A scroll moves this jaw of a three-jaw gripper. Radii are from the gripper's axis, heights from the upper face of the jaw's guide.

- Guide: a way 12 mm wide and 3.5 deep over a slot 7 mm wide, which ends at radius 4.5.
- A plate covers the way up to 1.5 mm. Its window is 8.5 mm wide, from radius 5.55 to 14.55.
- Scroll: face at 1.6 mm, groove 2.1 wide and 2.2 deep, lead 3.6, its radius growing anticlockwise as seen from above. It moves the jaw's point of contact from radius 12.8 to 8.3.
- A 6 mm finger with an M4 stud, 6 mm long, meets the jaw at −12.5 mm, 3.5 mm further out than that contact.
- Two other jaws close beside it, 120° apart.
- The finger presses with 50 N, 24 mm below its shoulder. A jam can put 850 N on the contact.
- Greased; 300 a year.

The tooth decides the material. It slides in a spiral whose curve changes, so it is a crescent: the outer flank follows the tightest turn it meets, the inner flank the widest. It is 2 mm thick, 7 mm long and dips 2 mm into the groove. A jam bends it with 850 × 1.4 / 4.7 ≈ 250 MPa, which hardened 420 bears, with a small fillet at the root.

A plinth of 4 × 8 mm lifts the tooth through the window and stops 0.4 mm below the scroll.

The wings are 11.9 mm wide and 3.4 mm thick, long enough to resist the finger's tipping. Their inner end is pointed, so that three jaws can close without touching. The stem, 6.9 mm wide, takes the finger's M4 thread from below, and a 2 mm side hole vents that thread.

The jaw is milled from bar and then hardened.

The model, in CadQuery:

```python
"""Third jaw. x points away from the gripper's axis, with the tooth's point of contact at x = 1; z = 0 is the guide's upper face."""

import math
import cadquery as cq

LEAD = 0.5  # corner radius of plinth and tooth, seen from above
PITCH = {2.5: 0.45, 3: 0.5, 4: 0.7, 5: 0.8, 6: 1}
CORE = {2.5: 2.05, 3: 2.5, 4: 3.3, 5: 4.2, 6: 5}
SCROLL_LEAD = 3.6
GRIP_RANGE = (-80, 370)
JAW_R, SCROLL_R = 11, 10.8  # where the jaws stand, and the second jaw's tooth
TOOTH_T, TOOTH_LENGTH, TOOTH_TOP, TOOTH_FILLET = 2, 7, 3.6, 0.3  # the crescent that each jaw has in the scroll
PLINTH = (4, 8)
PLINTH_X = -0.5
PLINTH_TOP = 1.2
JAW_ANGLES, JAW_WING, JAW_WING_T, JAW_STEM, JAW_ENDS, JAW_H, JAW_PLAY = (60, 180, 300), 12, 3.5, 7, (-3.6, 11), 12.5, 0.1
JAW_NOSE, JAW_EDGE = (-5.8, 2), 0.3  # the wings' pointed inner end, and their chamfer
STEM_ENDS, JAW_VENT, JAW_VENT_Z = (-2.5, 9), 2, -6.5  # a small hole in the stem's end vents the finger's thread
FINGER_OFFSET = 4.5
FINGER_STUD = 6


def scroll_radius(angle):
    return SCROLL_R + SCROLL_LEAD * (angle - JAW_ANGLES[1]) / 360


def drilled(d, depth):
    return cq.Workplane("XY", origin=(FINGER_OFFSET, 0, -JAW_H)).circle(d / 2).extrude(depth)


def tapped(m, depth):
    return drilled(m, depth).union(drilled(CORE[m], depth + 2 * PITCH[m]))


def tooth_plan(plane, angle):
    """A crescent: outside it is curved like the tightest turn of the scroll that it meets, inside like the widest."""
    wide, shut = (scroll_radius(angle - turn) for turn in GRIP_RANGE)
    lean = SCROLL_LEAD / (2 * math.pi)

    def flank(radius, offset, y):
        return math.sqrt((math.hypot(radius, lean) + offset) ** 2 - (y - lean) ** 2) - radius, y

    y = TOOTH_LENGTH / 2
    return (
        plane.moveTo(*flank(wide, -TOOTH_T / 2, -y))
        .lineTo(*flank(shut, TOOTH_T / 2, -y))
        .threePointArc(flank(shut, TOOTH_T / 2, 0), flank(shut, TOOTH_T / 2, y))
        .lineTo(*flank(wide, -TOOTH_T / 2, y))
        .threePointArc(flank(wide, -TOOTH_T / 2, 0), flank(wide, -TOOTH_T / 2, -y))
        .close()
    )


angle = JAW_ANGLES[2]

(inner, outer), (nose, tip), wing, stem = JAW_ENDS, JAW_NOSE, (JAW_WING - JAW_PLAY) / 2, (JAW_STEM - JAW_PLAY) / 2
(heel, end), low, high, tooth = STEM_ENDS, JAW_PLAY / 2 - JAW_WING_T, -JAW_PLAY / 2, scroll_radius(angle) - JAW_R

wings = (
    cq.Workplane("XY", origin=(0, 0, low))
    .polyline([(nose, -tip), (inner, -wing), (outer, -wing), (outer, wing), (inner, wing), (nose, tip)])
    .close()
    .extrude(high - low)
    .edges("|Z and (not >X)")
    .fillet(1)
    .edges("|Z and >X")
    .fillet(4)
    .faces("<Z or >Z")
    .edges()
    .chamfer(JAW_EDGE)
)
shank = (
    cq.Workplane("XY", origin=((heel + end) / 2, 0, -JAW_H))
    .rect(end - heel, 2 * stem)
    .extrude(JAW_H + low)
    .edges("|Z and <X")
    .fillet(3.4)
    .edges("|Z and >X")
    .fillet(1)
)
plinth = (
    cq.Workplane("XY", origin=(tooth + PLINTH_X, 0, high))
    .rect(*PLINTH)
    .extrude(PLINTH_TOP - high)
    .edges("|Z")
    .fillet(LEAD)
)
crescent = (
    tooth_plan(cq.Workplane("XY", origin=(tooth, 0, PLINTH_TOP)), angle)
    .extrude(TOOTH_TOP - PLINTH_TOP)
    .edges("|Z")
    .fillet(LEAD)
)

# the tooth's foot, inside the plinth's rim
x, y = tooth + PLINTH_X, PLINTH[1] / 2 - 0.1
foot = cq.selectors.BoxSelector(
    (x - PLINTH[0] / 2 + 0.1, -y, PLINTH_TOP - 0.1),
    (x + PLINTH[0] / 2 - 0.1, y, PLINTH_TOP + 0.1),
    boundingbox=True,
)
vent = (
    cq.Workplane("YZ", origin=(end, 0, JAW_VENT_Z))
    .circle(JAW_VENT / 2)
    .extrude(FINGER_OFFSET - end)
)

result = (
    wings.union(shank)
    .union(plinth)
    .union(crescent)
    .edges(foot)
    .fillet(TOOTH_FILLET)
    .cut(tapped(4, FINGER_STUD + 1.2))
    .cut(vent)
)
```
